Gloved fingers turn a laboratory acid valve by a cross-bar through the head of its plug.

- The head is PTFE, 16 mm in diameter, with a reamed 6.0 mm hole straight through its centre. The bar must stay centred there with no metal and no further piece.
- Turning takes up to 0.5 N m, from two fingers pushing opposite ways. Neither should have to push with more than about 10 N.
- Valves stand at 65 mm centres, and two neighbouring bars may point at each other.
- Acid splashes, hydrofluoric included, land on it.
- 5,000 a year, at the lowest cost that does the job.

At 10 N a finger, 0.5 N m needs pushes 50 mm apart. I make the bar 56 mm long, which leaves 9 mm between two neighbours pointing at each other.

PTFE stands the splashes. Rod can be bought ground to 6.1 mm, so the only work is to saw it and turn the ends. It is 0.1 mm larger than the hole, and friction holds it. Each end tapers towards 4.8 mm over its last 2.5 mm, which leads it into the hole, and the edge of the end face is rounded.

Where the bar leaves the head it carries 10 N × 17.6 mm, or 8 MPa on a 6.1 mm section. That is about half of PTFE's yield. All the torque pushed at one end doubles the stress to about 16 MPa and can leave a bend; I accept that for a plain rod.

The model, in CadQuery:

```python
"""Handle bar. A plain rod; its tapered ends lead it into the head."""

import cadquery as cq

BAR_D = 6.1
BAR_L = 56
BAR_TIP_D, BAR_TAPER, BAR_EDGE = 4.8, 2.5, 0.5

bar = (
    cq.Workplane("XZ")
    .polyline([
        (0, -BAR_L / 2),
        (BAR_TIP_D / 2, -BAR_L / 2),
        (BAR_D / 2, -BAR_L / 2 + BAR_TAPER),
        (BAR_D / 2, BAR_L / 2 - BAR_TAPER),
        (BAR_TIP_D / 2, BAR_L / 2),
        (0, BAR_L / 2),
    ])
    .close()
    .revolve(360, (0, 0, 0), (0, 1, 0))
    .faces("<Z or >Z")
    .edges()
    .fillet(BAR_EDGE)
)

result = bar
```
